If the operator's gate of a moulding machine is open, the clamp must stay blocked even when its controls fail. A grooved bar travels with the platen, and this pawl must drop into it without any power.

Measure from the pawl's pivot, a 12 mm pin parallel to the bar. The bar's axis is 85 mm inboard and 30 mm lower. The bar is 36 mm in diameter, with grooves 20 mm wide at their 24 mm root and one square wall. The pawl works between fixed cheeks 17 mm apart, with 37 mm holes for the bar.

With the gate shut, a cam on it holds the pawl clear of the bar. The cam's flat underside starts 70 mm outboard, 6.6 mm below pivot level.

At 16 mm from closed the toggle doubles its 80 kN drive to 160 kN along the bar; nearer still it gives more. Yearly quantity is 1,500.

Gravity has to do the work, so most of the pawl lies on the bar's side of the pivot. It weighs about 1.1 kg, with its centre of mass some 33 mm inboard, and falls as soon as the cam leaves its tail. With the gate shut the cam tilts it 12 degrees, about 3 mm clear of the bar.

A saddle of 25 mm diameter in the lower edge sits over the 24 mm groove root. The pawl then covers about 231 mm² of the groove's wall, which gives 160,000 / 231 = 690 MPa. S355 would yield at half of that, so it is toughened 42CrMo4, milled to shape. Nearer to closed it is higher, so it must be tested.

It is 16 mm thick, for the 20 mm groove, with 0.5 mm to each cheek. The cheek takes the force, and the pawl is sheared round the edge of its hole: 160,000 / (49 x 16) = 204 MPa.

CAD program (OpenSCAD, mm):

```openscad
// Pawl.

$fn = 96;

safety_bar_y = 340;
safety_bar_z = 866;
safety_bar_root = 24;

pawl_t = 16;
pawl_pivot = [425, 896];
pawl_eye = 12.5;
pawl_reach = [-112, 81];
pawl_nose = [-26, 35];
pawl_saddle = 25;
pawl_tail = 8;

bar_in_pawl = [safety_bar_y - pawl_pivot[0], safety_bar_z - pawl_pivot[1]];

function unit(v) = v / norm(v);

// Points of the arc that rounds the outer corner p, between its neighbours a and b.
function corner_arc(a, p, b, r) =
    let (
        u = unit(a - p),
        v = unit(b - p),
        half = acos(u * v) / 2,
        centre = p + unit(u + v) * r / sin(half),
        start = p + u * r / tan(half) - centre,
        from = atan2(start[1], start[0]),
        sweep = 180 - 2 * half,
        steps = ceil($fn * sweep / 360)
    )
    [for (i = [0 : steps]) centre + r * [cos(from + sweep * i / steps), sin(from + sweep * i / steps)]];

// A closed, anticlockwise outline; the third number on a point is that corner's radius.
module outline(points) {
    n = len(points);
    xy = [for (p = points) [p[0], p[1]]];
    polygon([
        for (i = [0 : n - 1])
            each points[i][2] > 0
                ? corner_arc(xy[(i + n - 1) % n], xy[i], xy[(i + 1) % n], points[i][2])
                : [xy[i]]
    ]);
}

module pawl() {
    nose = pawl_reach[0];
    tail = pawl_reach[1];
    low = pawl_nose[0];
    high = pawl_nose[1];

    linear_extrude(height = pawl_t, center = true)
        difference() {
            outline([
                [nose, low, 3],
                [20, low, 10],
                [45, -pawl_tail, 0],
                [tail, -pawl_tail, 0],
                [tail, pawl_tail, 0],
                [45, pawl_tail, 0],
                [0, high, 10],
                [nose, high, 10]
            ]);
            // straddles the groove's root
            translate([bar_in_pawl[0], bar_in_pawl[1] + (safety_bar_root - pawl_saddle) / 2])
                circle(d = pawl_saddle);
            circle(d = pawl_eye);
        }
}

pawl();
```
